Please design the upright that carries both arms of a two-armed robot. Measure from the centre of its foot, z up.

- Foot, z = 0: the customer's pedestal, with four M12 screws on a 55 mm square.
- Top, z = 285: a crosspiece 110 mm square, held by four M12 screws on the same square. Two 6 mm dowels at (47.5, 47.5) and (−47.5, −47.5) stand 5 mm out of the top and are pressed in 7 mm deep.
- Back: two supply sockets with M16 × 1.5 threads, 8 mm long, at x = 0 and z = 40 and 80. Their shells earth the robot's frame through the column.
- Six cables, each 2.8 mm thick, run from the sockets up the middle into a 20 mm hole in the crosspiece.

The robot weighs 45 kg. When both arms brake or start together, they tip the column with up to 500 N m at its foot. It is used indoors and stays visible. We need 100 a year, and no tooling.

The column has to join two equal screw patterns 285 mm apart, stay hollow and cost no tooling. I make it from solid bar: 6082, 110 mm square to match the crosspiece, sawn, faced, bored right through, rounded to 3 mm along its edges and anodised.

A slotted profile would come hollow and lighter. But the usual ranges of profile go in steps of 40, 45, 50 or 60 mm, and I know of none with 110 mm sides and core holes 55 mm apart, so it would need an extrusion die of its own. The bar needs none. It makes the column about 4 kg heavier than such a profile would, 8.2 kg in all, but this weight stands still over the foot and adds nothing to the 500 N m.

Both ends are drilled and tapped for four screws on the 55 mm square. At 500 N m, two screws pull with 500 / (2 × 0.055) = 4.5 kN each. I tap M12 to a depth of 30 mm, 2.5 diameters, because aluminium is soft. The holes are blind, so the pedestal's screws may reach in 30 mm at most.

The bore is 40 mm wide. It takes the cables, and at the middle of the back it leaves a 35 mm wall. Each socket's hole is drilled 14.5 mm in diameter, through this wall into the bore, and tapped 10 mm deep for the socket's 8 mm of thread. These two threads and the M12 threads in the top are cut after anodising, because the oxide would insulate the sockets' shells, which earth the frame, and the screws that carry the earth on to the crosspiece. Under the heads of these screws the crosspiece must be bare too. The dowel holes sit in the solid corners, clear of the screws. They are reamed 0.02 mm under size, so that the dowels stay in the column when the crosspiece is lifted off.

CAD program (CadQuery, mm):

```python
"""Column."""

import cadquery as cq

BAR, BAR_EDGE = 110, 3  # square aluminium bar, and the radius along its edges
CABLE_BORE = 40  # right through the bar
SCREW_SQUARE = 55  # between the screws of each end
SCREW, SCREW_THREAD = 12, 30
COLUMN_LENGTH = 285
FRAME_DOWELS = [(47.5, 47.5), (-47.5, -47.5)]
INLET_HEIGHTS = (40, 80)  # one socket for each arm in the column's back
INLET_THREAD, INLET_PITCH, INLET_DEEP = 16, 1.5, 10
FOOT_DOWEL = 6
PIN_TIGHT = -0.02
PITCH = {2: 0.4, 2.5: 0.45, 3: 0.5, 4: 0.7, 5: 0.8, 6: 1, 8: 1.25, 12: 1.75}
REAMER_ROOM = 1  # a blind pin hole is drilled so much deeper than it is reamed


def reamed(d, depth, tip=0.18):
    """The room of a blind pin hole below its mouth; the drill's point is so many diameters long."""
    drill, end = round(d - 0.2, 1), depth + REAMER_ROOM
    return (
        cq.Workplane("XZ")
        .polyline([(0, 1), (d / 2, 1), (d / 2, -depth), (drill / 2, -depth), (drill / 2, -end), (0, -end - tip * drill)])
        .close()
        .revolve(360, (0, 0, 0), (0, 1, 0))
    )


SCREW_DRILL = round(SCREW - PITCH[SCREW], 1)
DOWEL_DEEP = 7

column = (
    cq.Workplane("XY")
    .box(BAR, BAR, COLUMN_LENGTH, centered=(True, True, False))
    .edges("|Z")
    .fillet(BAR_EDGE)
    .faces(">Z")
    .workplane(origin=(0, 0, 0))
    .hole(CABLE_BORE)
)

# M12 in both ends, with the drill's run-out
for end in ("<Z", ">Z"):
    column = (
        column.faces(end)
        .workplane(origin=(0, 0, 0))
        .rect(SCREW_SQUARE, SCREW_SQUARE, forConstruction=True)
        .vertices()
        .cboreHole(SCREW_DRILL, SCREW, SCREW_THREAD, depth=SCREW_THREAD + 3 * PITCH[SCREW])
    )

column = (
    column.copyWorkplane(cq.Workplane("ZX", origin=(0, BAR / 2, 0)))
    .pushPoints([(z, 0) for z in INLET_HEIGHTS])
    .cboreHole(INLET_THREAD - INLET_PITCH, INLET_THREAD, INLET_DEEP, depth=BAR / 2)  # on into the cable bore
)

for x, y in FRAME_DOWELS:
    column = column.cut(reamed(FOOT_DOWEL + PIN_TIGHT, DOWEL_DEEP).translate((x, y, COLUMN_LENGTH)))

result = column
```
